In a ukulele tuner, this gear turns the string post when the player turns a worm. Heights are from the post's shoulder, on which the gear sits. Above it the post is 4.94 mm in diameter with two flats 3.94 mm apart, and ends at 6.3 mm; an M2.5 screw with a 6 mm washer goes into its end and must clamp the gear tight. The steel worm is left-handed, single-start, module 0.5, with 20 degrees pressure angle, 6 mm pitch diameter and 6.94 mm outside. Its axis crosses 7.5 mm from the post's and 4.6 mm up. A fixed plate lies 0.2 mm below the shoulder. The string puts up to 150 N mm on the post and never lets go. The mesh is greased; 8,000 a year.

The centre distance leaves a pitch diameter of 9 mm, which at module 0.5 means 18 teeth. Brass C360 runs well on a steel worm and cuts freely, so the gear is turned, broached and hobbed.

The toothed rim is 4 mm wide and centred on the worm. Below it a 7 mm hub reaches down to the shoulder and passes the worm with 0.5 mm to spare. Overall height is 6.6 mm, 0.3 mm above the post's end, so the screw clamps the gear and not the post.

The teeth slant 4.8 degrees to follow the worm, and are 0.1 mm thinner than half the pitch for backlash. The tooth force is 150 / 4.5 = 33 N. By Lewis that gives 33 / (4 x 0.5 x 0.31) = 53 MPa, or about 70 MPa with the thinner tooth.

The part in FreeCAD (millimetres):

```python
"""Worm wheel."""

import math

import FreeCAD as App
import Part
from FreeCAD import Vector

MODULE, TEETH, PRESSURE, BACKLASH = 0.5, 18, 20, 0.1
WORM_D = 7
WORM_Z = 6
WHEEL_W, HUB_D, SPIGOT_D, FLATS = 4, 7, 5, 4
BASE_T = 1.2
POST_END_PLAY = 0.2


def sin(a):
    return math.sin(math.radians(a))


def cos(a):
    return math.cos(math.radians(a))


def tan(a):
    return math.tan(math.radians(a))


LEAD, WORM_PITCH_D = math.pi * MODULE, WORM_D - 2 * MODULE
LEAD_ANGLE = math.degrees(math.atan(MODULE / WORM_PITCH_D))
WHEEL_D, WHEEL_Z = (TEETH + 2) * MODULE, BASE_T + POST_END_PLAY
WHEEL_H = WORM_Z + WHEEL_W / 2 - WHEEL_Z


def line(a, b):
    return Part.LineSegment(a, b).toShape()


def arc(a, b, c):
    return Part.Arc(a, b, c).toShape()


def flatted(diameter, flats):
    r, y = diameter / 2, flats / 2
    x = math.sqrt(r**2 - y**2)
    return Part.Face(Part.Wire([
        line(Vector(-x, -y, 0), Vector(x, -y, 0)),
        arc(Vector(x, -y, 0), Vector(r, 0, 0), Vector(x, y, 0)),
        line(Vector(x, y, 0), Vector(-x, y, 0)),
        arc(Vector(-x, y, 0), Vector(-r, 0, 0), Vector(-x, -y, 0)),
    ]))


pitch_r = TEETH * MODULE / 2
base_r, root_r = pitch_r * cos(PRESSURE), pitch_r - 1.25 * MODULE


def flank(r, side, angle):
    roll = math.degrees(math.acos(min(base_r / r, 1)))
    half = math.degrees((LEAD - 2 * BACKLASH) / 4 / pitch_r + tan(PRESSURE) - tan(roll)) - PRESSURE + roll
    return Vector(r * cos(angle + side * half), r * sin(angle + side * half), 0)


twist = -math.degrees(WHEEL_W * tan(LEAD_ANGLE) / pitch_r)
start_angle, step = 90 - twist / 2, 360 / TEETH

edges = []
for i in range(TEETH):
    a = start_angle + i * step
    edges += [
        line(flank(root_r, -1, a), flank(base_r, -1, a)),
        arc(flank(base_r, -1, a), flank(pitch_r, -1, a), flank(WHEEL_D / 2, -1, a)),
        line(flank(WHEEL_D / 2, -1, a), flank(WHEEL_D / 2, 1, a)),
        arc(flank(WHEEL_D / 2, 1, a), flank(pitch_r, 1, a), flank(base_r, 1, a)),
        line(flank(base_r, 1, a), flank(root_r, 1, a)),
        arc(
            flank(root_r, 1, a),
            Vector(root_r * cos(a + step / 2), root_r * sin(a + step / 2), 0),
            flank(root_r, -1, a + step),
        ),
    ]

# straight spine, with a left-handed helix to turn the profile
spine = Part.Wire([line(Vector(0, 0, 0), Vector(0, 0, WHEEL_W))])
helix = Part.makeHelix(WHEEL_W * 360 / abs(twist), WHEEL_W, 1, 0, True)
sweep = Part.BRepOffsetAPI.MakePipeShell(spine)
sweep.setAuxiliarySpine(Part.Wire(helix.Edges), True, 0)
sweep.add(Part.Wire(edges))
sweep.build()
sweep.makeSolid()
gear = sweep.shape().translated(Vector(0, 0, WHEEL_H - WHEEL_W))

hub = Part.makeCylinder(HUB_D / 2, WHEEL_H - WHEEL_W)
wheel = gear.fuse(hub).cut(flatted(SPIGOT_D, FLATS).extrude(Vector(0, 0, WHEEL_H)))

result = wheel
Part.show(result)
```
